- Job: frame a small text display on an instrument's front and tilt it up by 15° towards the user.
- Datum: middle of the pivot axis; x rearwards, z up.
- Pivots: M3 screws through two fixed arms, 125 mm apart inside.
- Stops: a fixed M3 screw tip enters from each arm at x = 4, z = −12. It must end the tilt both ways.
- Panel opening: 127 mm wide, from z = 9 to z = −53. The panel's front face is at x = −10.
- Display: board 116 × 37 mm, centred at z = −23, with a 96 × 27 mm raised screen. It hangs on four bushes behind the front face, at 108 × 29 mm.
- A pull tab is held under the lower edge by two M3 screws, 7 mm apart, at x = 0. Pull: up to 14 N.
- Wiped with ethanol.
- Quantity: 500 a year.

This is a shallow box: a front face with four flanges, laser-cut and bent from 1.5 mm DC01 steel. Powder coat goes on after the bushes are welded.

It is 125 mm wide, to rub between the arms, and 58 mm high. An 84 × 20 mm window hides the screen's border. The side flanges are 23 mm deep and carry 3.2 mm pivot holes 6 mm below the top edge. With the pivots so high, the top front corner rises by at most 2.4 mm at 15°, within the 3 mm free above it.

Each cheek has a slot for the stop tip. Seen from the bezel, the tip moves from x = 4 to 4 cos 15° + 12 sin 15° = 7.0 mm. Adding 1.5 mm of screw radius at each end gives a slot 6 mm long.

The lower flange is 15 mm deep and has two 3.4 mm holes for the tab's screws.

The part in OpenSCAD (millimetres):

```openscad
// Display bezel. The origin is the instrument's, under its front right corner:
// the middle of the pivot axis lies at [PIVOT_X, BEZEL_Y, PIVOT_Z]. x runs rearwards, z up.

$fn = 96;
eps = 0.01;

WIDTH = 229;
T = 1.5;     // sheet
BEND = 1.5;  // its inner bend radius
CORNER = T + BEND;
LIP = 12;
M3_CLEAR = 3.4;
BEZEL_Y = 156.5;
BEZEL_Z = 59.5;
BEZEL_W = 125;
BEZEL_H = 58;
WINDOW = [84, 20];
BEZEL_DEEP = 23;
PIVOT_X = 10;
PIVOT_Z = 82.5;
TILT = 15;
STOP_X = 4;  // a screw tip, from the pivot, ends the tilt both ways
STOP_Z = -12;
TAB_DEEP = 15;
TAB_SCREWS = [[10, -3.5], [10, 3.5]];

// A bend at the origin, with a leg along x that ends at length, outside.
module fold(length) {
    intersection() {
        translate([CORNER, CORNER])
            difference() {
                circle(CORNER);
                circle(BEND);
            }
        square(CORNER);
    }
    translate([CORNER, 0])
        square([length - CORNER, T]);
}

// The section of a sheet along y, with a flange at each end.
module channel(width, low, high) {
    translate([0, CORNER])
        square([T, width - 2 * CORNER]);
    fold(low);
    translate([0, width])
        mirror([0, 1])
            fold(high);
}

module tray() {
    // right and left flanges
    translate([0, BEZEL_Y - BEZEL_W / 2, BEZEL_Z - BEZEL_H / 2 + CORNER])
        linear_extrude(BEZEL_H - 2 * CORNER)
            channel(BEZEL_W, BEZEL_DEEP, BEZEL_DEEP);
    // bottom and top flanges
    translate([0, BEZEL_Y + BEZEL_W / 2 - CORNER, BEZEL_Z - BEZEL_H / 2])
        rotate([90, 0, 0])
            linear_extrude(BEZEL_W - 2 * CORNER)
                channel(BEZEL_H, TAB_DEEP, LIP);
}

module bezel() {
    swung = STOP_X * cos(TILT) - STOP_Z * sin(TILT);

    difference() {
        union() {
            tray();
            // pivot ears
            for (y = [BEZEL_Y - BEZEL_W / 2, BEZEL_Y + BEZEL_W / 2 - T])
                translate([CORNER + T, y, PIVOT_Z])
                    cube([BEZEL_DEEP - CORNER - T, T, BEZEL_Z + BEZEL_H / 2 - PIVOT_Z]);
        }

        // window
        translate([-eps, BEZEL_Y - WINDOW[0] / 2, BEZEL_Z - WINDOW[1] / 2])
            cube([T + 2 * eps, WINDOW[0], WINDOW[1]]);

        // pivots
        translate([PIVOT_X, BEZEL_Y, PIVOT_Z])
            rotate([90, 0, 0])
                cylinder(d = 3.2, h = BEZEL_W + 2 * T, center = true);

        // tilt stop slots
        translate([PIVOT_X + STOP_X - 1.5, 0, PIVOT_Z + STOP_Z + 1 - 3])
            cube([swung - STOP_X + 3, WIDTH, 6]);

        // tab screws
        for (p = TAB_SCREWS)
            translate([p[0], BEZEL_Y + p[1], BEZEL_Z - BEZEL_H / 2 - eps])
                cylinder(d = M3_CLEAR, h = T + 2 * eps);
    }
}

bezel();
```
